When power fails, a pin springs up beside a robot's motor shaft and must stop this part. The part then slips between two friction facings until the arm rests.

- Shaft Ø24.9, turning at up to 3030 rpm; the part rides on it freely.
- Facings 25.2 x 37 mm press on both sides with up to 380 N and slip at 4.2 N m.
- The hardened pin is Ø7, its centre 27 mm from the shaft axis. It needs 4 ms to rise.
- Around the pin there are 3 mm of height for the part. Nothing may reach beyond 28 mm radius.
- It must survive repeated strikes at full speed, in either direction.
- Six per robot, 6,000 a year.

The pin's 4 ms decide the number of teeth. One turn takes 19.8 ms, and pin and tooth together block about 22° of each pitch. Three teeth leave 98°, or 5.4 ms. Four would leave 3.7 ms, too short for the pin to rise fully.

At 6,000 a year a flat blank is a stamping job. I use 42CrMo4, hardened to 50 HRC against the strikes, then ground flat so that both facings bear evenly. The ring matches the facings at 25.2 x 37 mm and is 1.9 mm thick, which leaves play above and below in the 3 mm of height.

The teeth reach 27 mm radius and are symmetrical, since the arm can fall either way. They taper from 7 mm at the root to 3 mm at the tip, so they give a little along their length when struck. While the part slips, the force near the tip is about 160 N, which bends the root with some 90 MPa. The strike itself is far harder, for slip can't soften the stop of the part's own mass. Its 3.1 kg mm² carry 0.16 J at 3030 rpm. Against a tooth stiffness of roughly 20 kN/mm, the force peaks near 2.5 kN and the stress at the root near 1,400 MPa. At 50 HRC the steel yields near 1,500 MPa, so a tooth stands a strike with little to spare, and a softer one would bend. That it survives repeated strikes is not shown: before the series is made, sample parts must be struck at 3030 rpm in both directions, as often as a robot's life will ask. Root corners have 3 mm radii, tips 1 mm.

The model, in build123d:

```python
"""Ratchet. Tapered teeth, which spring when they strike the pin."""

import math
from build123d import *

class Sizes:
    """A set of named sizes."""

    def __init__(self, **sizes):
        vars(self).update(sizes)


BEARING = Sizes(bore=12.5, r=18.5, width=7, race=14.4, ball=1.3, boss=20.5, under=4.2)  # 6805 on the motor shaft; under: its depth below the brake floor
CLUTCH = Sizes(r=18.5, recess=2.2, spacer=2.5, washer=1.21, facing=1, spring=(13, 17), free=3.7, fitted=2.4, play=0.05)
CLUTCH.spring_at = CLUTCH.spacer + CLUTCH.washer - BEARING.under
RATCHET = Sizes(at=CLUTCH.spring_at + CLUTCH.fitted + CLUTCH.washer + CLUTCH.facing, thick=1.9, bore=12.6, tip=27, teeth=3, root=7, land=3)
CLUTCH.top = RATCHET.at + RATCHET.thick + CLUTCH.facing + CLUTCH.washer

foot = CLUTCH.r - 1
with BuildPart() as ratchet:
    with BuildSketch() as outline:
        Circle(CLUTCH.r)
        with PolarLocations(0, RATCHET.teeth):
            Polygon((foot, -RATCHET.root / 2), (RATCHET.tip, -RATCHET.land / 2), (RATCHET.tip, RATCHET.land / 2), (foot, RATCHET.root / 2), align=None)
        fillet([v for v in outline.vertices() if math.hypot(v.X, v.Y) < CLUTCH.r + 1], 3)
        fillet([v for v in outline.vertices() if math.hypot(v.X, v.Y) > RATCHET.tip], 1)
        Circle(RATCHET.bore, mode=Mode.SUBTRACT)
    extrude(amount=RATCHET.thick)

result = ratchet.part
```
